This cover closes a wet-running servo over its gears and carries the mounting tabs; 50,000 a year. x is from the case middle, z from the base.

- Below: a 40.5 x 20.2 case at z = 26.0, with a 0.8 mm O-ring in a rebate round its mouth, inside the screws, that seals on this cover. A deck lip, 37.45 x 17.15 with its corners cut off by 4.9, enters to z = 26.85. On both long sides it is left out from x = -6.0 to 5.4, where ribs on this cover hold the deck down at z = 26.0.
- Bracket face at z = 28.2; four 4.5 mm holes at 48.5 x 10.
- Output axis x = -10.25: wheel 17.2 across up to z = 31.8; bearing 13 x 3.5 from z = 35.3, loaded to 490 N; 6 mm shaft with a 0.8 mm seal ring above it; spline free from z = 40.5.
- 5 x 2.4 bushes at x = 0.85 and 10.15, mouths at z = 35.3, loaded sideways to about 400 and 150 N.
- A 15.5 mm wheel at x = 0.85, z = 32.15 to 34.95, and a 15.6 mm one at x = 10.15, up to z = 26.85, with a 9.8 mm hub up to z = 31.8.
- A 2 mm wide lug on the output, radius 8.6, top at z = 34.95, must stop 100° either side of -x against 3.92 N m.
- Four 2 mm thread-forming screws at ±18.2, ±8.05, reaching z = 31.3.
- A 0.2 mm label on top.

So many seats and blocks in one piece call for moulding, and PA6-GF30 gives stiff tabs and holds formed threads. The mould parts at the underside of the tabs, with 0.5° of draft on the walls above it.

The output wheel nearly fills the width, so the wall is relieved round it to about 1.1 mm. The tabs are 2.5 mm thick, and each has a gusset 3.2 mm high at the case.

A plain moulded bore would scatter too much to hold the bearing. Its seat is 13.05 mm with 24 ribs that grip the ring by 0.09 mm on the diameter. A recess above clears the turning inner ring. The seal's bore is 7.3 mm, which squeezes the 0.8 mm cord by about 18%.

Two blocks grown from the side walls stop the lug, at about 90 MPa under full torque: enough for a fault, not for daily use. The screws engage 5.3 mm. A shallow recess on the raised pad keeps the label flush.

The model, in build123d:

```python
"""Top cover."""

import math
from collections import namedtuple
from build123d import *

CASE_L, CASE_W, CORNER_R = 40.5, 20.2, 0.9
WALL = 1.5
BAY_L, BAY_W = CASE_L - 2 * WALL, CASE_W - 2 * WALL
UPPER_SEAM = 26.0
TOP_Z = 37.6
DRAFT = 0.5
PLAY = 0.05  # on the diameter or width, round spigots and lips
LEAD_IN, EDGE_BREAK = 0.3, 0.1
SCREW_PILOT = 1.6
SCREW_INSET = 2.05  # the screws stand outside the joint rings, so their heads need no seal and bear on their whole face
SCREW_X, SCREW_Y = CASE_L / 2 - SCREW_INSET, CASE_W / 2 - SCREW_INSET
Gear = namedtuple("Gear", "module teeth shift backlash topping", defaults=(0, 0))
MOTOR_PINION, WHEEL_1 = Gear(0.3, 9, 0.5, topping=0.1), Gear(0.3, 53, -0.5, 0.06)
WHEEL_3 = Gear(0.3, 50, -0.171, 0.04)
OUTPUT_WHEEL = Gear(0.5, 33, -0.343, 0.025)
OUTPUT_X = -CASE_L / 2 + 10
CENTRE_X = OUTPUT_X + 11.1
MOTOR_X = CENTRE_X + WHEEL_1.module * (MOTOR_PINION.teeth + WHEEL_1.teeth) / 2
END_PLAY, TIP_GAP = 0.15, 0.2  # along each shaft; round each wheel
GEAR_GAP = END_PLAY + 0.2  # between gears that pass each other: 0.2 is left when a shaft has floated
WHEEL_1_T, WHEEL_2_T, WHEEL_3_T, OUTPUT_WHEEL_T = 0.8, 1.2, 2.8, 4.6
WHEEL_1_Z = 24.5
WHEEL_2_Z = WHEEL_1_Z + WHEEL_1_T + GEAR_GAP
OUTPUT_Z = WHEEL_2_Z + WHEEL_2_T + GEAR_GAP  # the third pinion begins here too
WHEEL_3_Z = OUTPUT_Z + OUTPUT_WHEEL_T + GEAR_GAP
SEATS_Z = WHEEL_3_Z + WHEEL_3_T + GEAR_GAP  # the mouths of the top cover's bushes and of its bearing's seat
PRESS = 0.03
BUSH_D = 5.0
BUSH_L = 2.4
UPPER_BEARING = (6, 13, 3.5, 8.2)
CRUSH_RIBS, CRUSH_R, CRUSH = 24, 0.4, 0.09  # ribs in each nylon seat grip the standing ring by this much on the diameter
GLAND_D = 7.3
GLAND_H = 1.0
GLAND_LEAD_IN = 0.15
UPPER_RELIEF_D, UPPER_RELIEF_H = 9, 0.15  # in the floor of the upper bearing's seat: it clears the inner ring
LUG_W = 2.0
STOP_TRAVEL = 100
TAB_SPAN, TAB_W, TAB_T, TAB_Z, TAB_R = 54.5, 19.4, 2.5, 28.2, 1.2
MOUNT_X, MOUNT_Y, MOUNT_D, MOUNT_SLOT = 48.5, 10, 4.5, 3.0  # standard servo mounting pattern
RIB_L, RIB_H, RIB_T, RIB_DRAFT = 5.0, 3.2, 1.4, 8
PAD_Z, PAD_END_X, PAD_END_R = 38.9, 10.9, 6.8
BOSS_D, BOSS_Z, CAP_D, CAP_Z, SHAFT_HOLE = 16, 39.7, 11.2, 40.5, 6.3
EDGE_R = 0.4
ROOF, INSIDE_R = 1.3, 0.3
PILOT_DEPTH, BUSH_BOSS_D = TOP_Z - ROOF - UPPER_SEAM, BUSH_D + 2 * ROOF
WALL_RIB_XS, WALL_RIB_T, WALL_RIB_H = (-4.8, 4.2), 1.2, 1.1  # ribs on the side walls, which hold the deck down
LABEL_T, LABEL_INSET, LABEL_ARC_X, LABEL_ARC_R, LABEL_CORNER = 0.2, 1.3, -7.6, 9, 0.9
LABEL_PLAY = 0.15  # round the label, in its recess
CORNER_CUT = 4.9
POCKET_R = 2.1
UP = (Align.CENTER, Align.CENTER, Align.MIN)


def level(z):
    return Plane.XY.offset(z)


def across(x):
    return Plane.YZ.offset(x)


def polar(radius, degrees):
    return radius * math.cos(math.radians(degrees)), radius * math.sin(math.radians(degrees))


def funnel(d, lead_in=LEAD_IN, angle=90):
    """The lead-in of a bore of d: its mouth lies at z = 0, and it narrows toward +z."""
    with BuildPart() as cone:
        Cone(d / 2 + lead_in, d / 2, lead_in / math.tan(math.radians(angle / 2)), align=UP)
    return cone.part


def tip_d(gear):
    return gear.module * (gear.teeth + 2 + 2 * gear.shift - 2 * gear.topping)


def screw_places():
    return GridLocations(2 * SCREW_X, 2 * SCREW_Y, 2, 2)


def pad_outline(inset=0):
    """The raised pad of the top cover: the boss and a smaller round end, joined by tangents."""
    big, small = BOSS_D / 2 - inset, PAD_END_R - inset
    lean = math.degrees(math.acos((big - small) / (PAD_END_X - OUTPUT_X)))
    (x0, y0), (x1, y1) = polar(big, lean), polar(small, lean)
    with BuildSketch() as outline:
        with BuildLine():
            boss = ThreePointArc((OUTPUT_X + x0, y0), (OUTPUT_X - big, 0), (OUTPUT_X + x0, -y0))
            end = ThreePointArc((PAD_END_X + x1, y1), (PAD_END_X + small, 0), (PAD_END_X + x1, -y1))
            Line(boss @ 0, end @ 0)
            Line(boss @ 1, end @ 1)
        make_face()
    return outline.sketch


def bay_outline(out=0):
    """The inside of the case between its solid corners, widened by out."""
    with BuildSketch() as bay:
        Rectangle(BAY_L + 2 * out, BAY_W + 2 * out)
        chamfer(bay.vertices(), CORNER_CUT + out * (2 - math.sqrt(2)))
        fillet(bay.vertices(), POCKET_R + out)
    return bay.sketch


def crush_ribs(bearing):
    with BuildSketch() as ribs, PolarLocations((bearing[1] - CRUSH) / 2 + CRUSH_R, CRUSH_RIBS):
        Circle(CRUSH_R)
    return ribs.sketch


def stop_shoulders():
    """Two blocks on the side walls, between the upper bearing and the third wheel. The lug meets each on 5.8 mm2: 90 MPa at stall."""
    with BuildSketch() as shoulders:
        for hand, side in ((1, Align.MAX), (-1, Align.MIN)):
            with Locations(Location((OUTPUT_X, 0), hand * (180 - STOP_TRAVEL))), Locations((0, -hand * LUG_W / 2)):
                Rectangle(CASE_W, CASE_W / 2, align=(Align.MIN, side))
        with Locations((WALL_RIB_XS[0] + WALL_RIB_T / 2, 0)):
            Rectangle(CASE_L, CASE_W, align=(Align.MAX, Align.CENTER), mode=Mode.INTERSECT)
        with Locations((OUTPUT_X, 0)):
            Circle(UPPER_BEARING[1] / 2 + 2 * PLAY, mode=Mode.SUBTRACT)
        with Locations((CENTRE_X, 0)):
            Circle(tip_d(WHEEL_3) / 2 + TIP_GAP + EDGE_BREAK, mode=Mode.SUBTRACT)
    return shoulders.sketch


def gear_room():
    """The hollow of the top cover, less its bearing boss, bush bosses, wall ribs and stop shoulders."""
    ceiling, sweep_r = TOP_Z - ROOF, tip_d(OUTPUT_WHEEL) / 2 + TIP_GAP + EDGE_BREAK
    with BuildPart() as room:
        with BuildSketch(level(UPPER_SEAM)):
            add(bay_outline())
        extrude(amount=ceiling - UPPER_SEAM, taper=DRAFT)
        fillet(room.faces().sort_by(Axis.Z)[-1].edges(), INSIDE_R)
        with BuildSketch(level(ceiling)):
            add(pad_outline(ROOF))
        extrude(amount=PAD_Z - TOP_Z)
        fillet(room.edges().group_by(Axis.Z)[-1], INSIDE_R)
        with BuildSketch(level(SEATS_Z)):
            with Locations((OUTPUT_X, 0)):
                Circle(sweep_r + LEAD_IN)
            with Locations(((CENTRE_X + MOTOR_X) / 2, 0)), GridLocations(MOTOR_X - CENTRE_X, 0, 2, 1):
                Circle(BUSH_BOSS_D / 2)
        extrude(amount=PAD_Z - SEATS_Z, mode=Mode.SUBTRACT)
        with BuildSketch(level(UPPER_SEAM)), Locations((OUTPUT_X, 0)):
            Circle(sweep_r)
        extrude(amount=SEATS_Z - UPPER_SEAM, taper=DRAFT)
        with BuildSketch(level(UPPER_SEAM)), Locations([(x, y) for x in WALL_RIB_XS for y in (-BAY_W / 2, BAY_W / 2)]):
            Rectangle(WALL_RIB_T, 2 * WALL_RIB_H)
        extrude(amount=ceiling - UPPER_SEAM, taper=-DRAFT, mode=Mode.SUBTRACT)
        with BuildSketch(level(WHEEL_3_Z - PLAY)):
            add(stop_shoulders())
        extrude(amount=PAD_Z - WHEEL_3_Z, dir=(0, 0, 1), mode=Mode.SUBTRACT)
    return room.part


def tab_rib():
    """A gusset with a round ridge, whose sides spread toward the tab."""
    slope, depth = math.degrees(math.atan(RIB_H / RIB_L)), RIB_L
    ridge = Plane((CASE_L / 2, 0, TAB_Z + TAB_T + RIB_H), x_dir=(0, 1, 0), z_dir=(1, 0, 0)).rotated((0, slope, 0))
    with BuildPart() as rib:
        with BuildSketch(ridge) as section:
            Trapezoid(RIB_T + 2 * depth * math.tan(math.radians(RIB_DRAFT)), depth, 90 - RIB_DRAFT, align=(Align.CENTER, Align.MAX))
            fillet(section.vertices().group_by(Axis.Y)[-1], RIB_T / 3)
        extrude(amount=2 * RIB_L, both=True)
        split(bisect_by=level(TAB_Z + TAB_T - RIB_T / 2))
        split(bisect_by=across(CASE_L / 2 - RIB_T / 2))
    return rib.part


def tabs():
    with BuildPart() as plate:
        with BuildSketch(level(TAB_Z)):
            RectangleRounded(TAB_SPAN, TAB_W, TAB_R)
            with GridLocations(MOUNT_X, MOUNT_Y, 2, 2):
                Circle(MOUNT_D / 2, mode=Mode.SUBTRACT)
            with GridLocations(TAB_SPAN, MOUNT_Y, 2, 2):
                Rectangle(TAB_SPAN - MOUNT_X, MOUNT_SLOT, mode=Mode.SUBTRACT)
        extrude(amount=TAB_T)
        fillet(plate.edges().group_by(Axis.Z)[-1], EDGE_R / 2)
    return plate.part


def label_outline():
    with BuildSketch() as outline:
        add(pad_outline(LABEL_INSET))
        with Locations((LABEL_ARC_X, 0)):
            Circle(LABEL_ARC_R, mode=Mode.SUBTRACT)
            Rectangle(CASE_L, CASE_W, align=(Align.MAX, Align.CENTER), mode=Mode.SUBTRACT)
        fillet(outline.vertices().sort_by(Axis.X)[:2], LABEL_CORNER)
    return outline.sketch


with BuildPart() as cover:
    with BuildSketch(level(TAB_Z)) as wall:
        RectangleRounded(CASE_L, CASE_W, CORNER_R)
    extrude(amount=TOP_Z - TAB_Z, taper=DRAFT)
    fillet(cover.edges().group_by(Axis.Z)[-1], EDGE_R)
    extrude(wall.sketch, amount=UPPER_SEAM - TAB_Z)
    with BuildSketch(level(TOP_Z)):
        add(pad_outline())
    extrude(amount=PAD_Z - TOP_Z)
    fillet([e for e in cover.faces().filter_by(Plane.XY).sort_by(Axis.Z)[-2].inner_wires()[0].edges()], EDGE_R)
    fillet(cover.edges().group_by(Axis.Z)[-1], EDGE_R / 2)
    for d, foot, top in ((BOSS_D, PAD_Z - EDGE_R, BOSS_Z), (CAP_D, BOSS_Z, CAP_Z)):
        with Locations((OUTPUT_X, 0, foot)):
            Cylinder(d / 2, top - foot, align=UP)
        fillet(cover.edges().group_by(Axis.Z)[-1], EDGE_R / 2)
    with BuildSketch(level(PAD_Z)):
        offset(label_outline(), LABEL_PLAY)
    extrude(amount=LABEL_T, dir=(0, 0, -1), mode=Mode.SUBTRACT)
    add(tabs())
    with PolarLocations(0, 2):
        add(tab_rib())
    add(gear_room(), mode=Mode.SUBTRACT)
    with BuildSketch(level(UPPER_SEAM)), screw_places():
        Circle(SCREW_PILOT / 2 + PLAY)
    extrude(amount=PILOT_DEPTH, taper=DRAFT, mode=Mode.SUBTRACT)
    with Locations((0, 0, UPPER_SEAM)), screw_places():
        add(funnel(SCREW_PILOT), mode=Mode.SUBTRACT)
    gland = SEATS_Z + UPPER_BEARING[2]
    for x, d, foot, top, lead_in in ((OUTPUT_X, UPPER_BEARING[1] + PLAY, SEATS_Z, gland, 0), (OUTPUT_X, UPPER_RELIEF_D, gland, gland + UPPER_RELIEF_H, 0),
                                     (OUTPUT_X, GLAND_D, gland + UPPER_RELIEF_H, gland + GLAND_H, GLAND_LEAD_IN), (OUTPUT_X, SHAFT_HOLE, gland, CAP_Z, 0),
                                     (CENTRE_X, BUSH_D - PRESS, SEATS_Z, SEATS_Z + BUSH_L, LEAD_IN), (MOTOR_X, BUSH_D - PRESS, SEATS_Z, SEATS_Z + BUSH_L, LEAD_IN)):
        with Locations((x, 0, foot)):
            Cylinder(d / 2, top - foot, align=UP, mode=Mode.SUBTRACT)
            if lead_in:
                add(funnel(d, lead_in), mode=Mode.SUBTRACT)
    with BuildPart(mode=Mode.SUBTRACT), Locations((OUTPUT_X, 0, SEATS_Z)):  # the bearing's lead-in passes between the stop shoulders
        add(funnel(UPPER_BEARING[1] + PLAY))
        extrude(stop_shoulders(), amount=CAP_Z, dir=(0, 0, 1), mode=Mode.SUBTRACT)
    with BuildSketch(level(gland)), Locations((OUTPUT_X, 0)):
        add(crush_ribs(UPPER_BEARING))
    extrude(amount=2 * LEAD_IN - UPPER_BEARING[2])

result = cover.part
```
